The right rear flipper of a model turtle, a wooden blade of about 5 g, needs a swivelling carrier that sweeps it through some 33 degrees, 17 times a minute. It turns on an upright 2.5 mm shoulder 8 mm long that stands on a deck, and is moved by a slide whose underside is 16.6 mm above the deck, through an upright 2 mm pin 8 mm long, 7.5 mm inboard and 2.5 mm rearward of the pivot, ending 19.6 mm above the deck. The flipper's root face is 14 mm out from the pivot, with two 3.1 mm holes 6 mm apart and 10 mm deep; its plane starts 0.5 mm above the deck at the pivot, droops 9.5 degrees outward and is rolled 11.5 degrees, rear edge up. The deck reaches 3.2 mm out round the pivot; 300 a year.

The flipper's plane is tilted two ways against the pivot, which is awkward to mill and simple to print. Sintered PA12 is light and tough enough for 5 g, and only the pivot and pin holes are cut to size afterwards.

A 6 mm hub, 7.7 mm tall, fills the 8 mm shoulder with 0.15 mm of play at each end. That length keeps the flipper from wobbling. Its bore is 2.55 mm.

The tail carries an upright boss that stops 0.5 mm below the slide. The pin is pressed 4.5 mm deep into a hole reamed to 1.97 mm, and its free end passes through the slide.

The flipper arm starts 4.6 mm out, clear of the deck's edge, because it runs partly below the deck's upper face. A 3 mm gusset ties it to the hub. The arm widens to 10 mm at the root face, where two pegs, 3 mm in diameter and 9 mm long, are glued into the wood and stop the flipper from turning.

The model, in CadQuery:

```python
"""Right rear carrier."""

from math import acos, atan2, cos, hypot, pi, sin
import cadquery as cq

LEAD_IN = 0.3
PIN, POST, RUNNING, TIGHT = 2, 2.5, 0.05, -0.03  # a hole is drilled so much over its pin, or reamed so much under
SHORT_PIN_L = 8
SIDE_PLAY = 0.15  # on each side of a printed hub
BOSS_R = 2.4
FLIPPER_ROOT = 14
FLIPPER_Z, FLIPPER_DROOP, FLIPPER_ROLL = 2, 9.5, 11.5
PEG_Y, PEG_D, PEG_L = 3, 3, 9
DECK_TOP = 1.5
HUB_D = 6
HUB_SHOULDER = 8
NOD = (-17.5, -0.5)
TOE_Z = 20
HUB_L = HUB_SHOULDER - 2 * SIDE_PLAY
SLIDE_T = 2.8
SLIDE_Z = NOD[1] + TOE_Z - SLIDE_T / 2
HIP_TAIL = (-7.5, 2.5)


def drill(body, holes):
    """Holes (mouth, diameter, depth) that are cut to size in a jig."""
    for (x, y, z), d, deep in holes:
        mouth = cq.Workplane("XY", origin=(0, 0, z))
        body = body.copyWorkplane(mouth).pushPoints([(x, y)]).cskHole(d, d + 2 * LEAD_IN, 90, deep)
    return body


SIDES = (1, -1)  # left, right
FLIPPER_ON_CARRIER = (
    cq.Location((0, 0, FLIPPER_Z))
    * cq.Location((0, 0, 0), (0, 1, 0), FLIPPER_DROOP)
    * cq.Location((0, 0, 0), (1, 0, 0), FLIPPER_ROLL)
)


def lever(plane, a, ra, b, rb, t):
    """Two circles and the tangents between them."""
    line, lean = atan2(b[1] - a[1], b[0] - a[0]), acos((ra - rb) / hypot(b[0] - a[0], b[1] - a[1]))
    on = lambda c, r, t: (c[0] + r * cos(line + t), c[1] + r * sin(line + t))
    return (
        plane.moveTo(*on(a, ra, -lean))
        .lineTo(*on(b, rb, -lean))
        .threePointArc(on(b, rb, 0), on(b, rb, lean))
        .lineTo(*on(a, ra, lean))
        .threePointArc(on(a, ra, pi), on(a, ra, -lean))
        .close()
        .extrude(t)
    )


def peg(d, long):
    """A tenon with a lead-in at its end."""
    return (
        cq.Workplane("XZ")
        .polyline([(0, 0), (d / 2, 0), (d / 2, long - 2 * LEAD_IN), (d / 2 - LEAD_IN, long), (0, long)])
        .close()
        .revolve(360, (0, 0, 0), (0, 1, 0))
    )


HUB_TOP, TAIL_TOP, TAIL_PIN_Z = DECK_TOP + HUB_SHOULDER - SIDE_PLAY, SLIDE_Z - 0.5, SLIDE_Z + SLIDE_T + 0.2 - SHORT_PIN_L


def swivel_holes(tail):
    return [((0, 0, HUB_TOP), POST + RUNNING, HUB_L), ((*tail, TAIL_TOP), PIN + TIGHT, TAIL_TOP - TAIL_PIN_Z)]


def swivel(tail):
    """A hub for an upright shoulder screw, with a tail whose pin stands in a slot of the slide."""
    hub = cq.Workplane("XY", origin=(0, 0, HUB_TOP)).circle(HUB_D / 2).extrude(-HUB_L)
    arm = lever(cq.Workplane("XY", origin=(0, 0, HUB_TOP)), (0, 0), HUB_D / 2 - 0.3, tail, BOSS_R - 0.2, -4.5)
    boss = cq.Workplane("XY", origin=(*tail, TAIL_TOP)).circle(BOSS_R).extrude(-(TAIL_TOP - HUB_TOP + 4.5))
    return hub.union(arm).union(boss)


def make_left_rear_carrier():
    tenon = peg(PEG_D, PEG_L).val()
    web = (
        cq.Workplane("XZ")
        .polyline([(1.5, DECK_TOP + 0.4), (9, DECK_TOP + 0.4), (1.5, 7.5)])
        .close()
        .extrude(1.5, both=True)
    )
    root = (
        cq.Workplane(cq.Plane(FLIPPER_ON_CARRIER))
        .polyline([
            (4.6, -2), (FLIPPER_ROOT - 3, -2), (FLIPPER_ROOT - 1.5, -5), (FLIPPER_ROOT, -5),
            (FLIPPER_ROOT, 5), (FLIPPER_ROOT - 1.5, 5), (FLIPPER_ROOT - 3, 2), (4.6, 2),
        ])
        .close()
        .extrude(1.7, both=True)
    )
    carrier = swivel(HIP_TAIL).union(web).union(root)
    for s in SIDES:
        seat = FLIPPER_ON_CARRIER * cq.Location((FLIPPER_ROOT, s * PEG_Y, 0), (0, 1, 0), 90)
        carrier = carrier.union(cq.Workplane(obj=tenon.moved(seat)))
    return drill(carrier, swivel_holes(HIP_TAIL))


result = make_left_rear_carrier().mirror("YZ")
```
